Below the filter cup of a compressed-air filter, separated water collects in the bowl. This part keeps the swirling air from picking it up again, and it also clamps the cup. Take the cup's lower face as datum. The cup's floor is 2.5 mm thick with a 7.4 mm hole. Above it hangs a post threaded M7 × 1 from +3 to +18.3, and a moving valve stem comes down to +18.6. The bowl is about 26.5 mm in bore at this level, and water must run down its wall past the part. The joint against the cup must not let dirty air through the hole. Users unscrew it by hand to wash the cup. Water, oil traces, 5 to 50 °C; 200,000 a year.

One moulding can be both clamp bolt and umbrella. Acetal makes a smooth thread that can be undone many times when wet.

The stalk is threaded M7 and ends at +17.5, short of the thread's end and of the valve stem. A 9 mm shoulder closes on the cup round its 7.4 mm hole, so the clamping force also seals the bypass.

The umbrella is 24.5 mm across, which leaves a 1 mm ring for water to run down the wall while most of the bowl's section is screened from the swirl. Its top slopes outwards so that drops run off. A rim hangs down to −5.5, which stiffens the thin disc and gives fingers something to turn.

A solid 7 mm stalk would sink and warp. I core it from below with a tapered hole of 3.2 to 2.6 mm, closed near the tip so that no air gets through.

The part in CadQuery (millimetres):

```python
"""Baffle."""

import cadquery as cq

M7 = (7, 1)
ELEMENT_H = 16
BAFFLE_D = 24.5
BAFFLE_NECK = 9
BAFFLE_H = 5.5
STALK_H = ELEMENT_H + 1.5
STALK_THREAD = 15

# (diameter, height)
outline = [
    (0, STALK_H),
    (M7[0], STALK_H),
    (M7[0], STALK_H - STALK_THREAD),
    (M7[0] + 0.1, 0),
    (BAFFLE_NECK, 0),
    (BAFFLE_NECK + 0.1, -2),
    (BAFFLE_D - 0.2, -3.2),
    (BAFFLE_D, -BAFFLE_H),
    (BAFFLE_D - 2.8, -BAFFLE_H),
    (BAFFLE_D - 3, -4.5),
    (5.6, -3.4),
    (5.2, -1.5),
    (3.2, -1.5),
    (2.6, STALK_H - 1.6),
    (0, STALK_H - 1.6),
]

baffle = (
    cq.Workplane("XZ")
    .polyline([(d / 2, z) for d, z in outline])
    .close()
    .revolve(360, (0, 0, 0), (0, 1, 0))
)

result = baffle
```
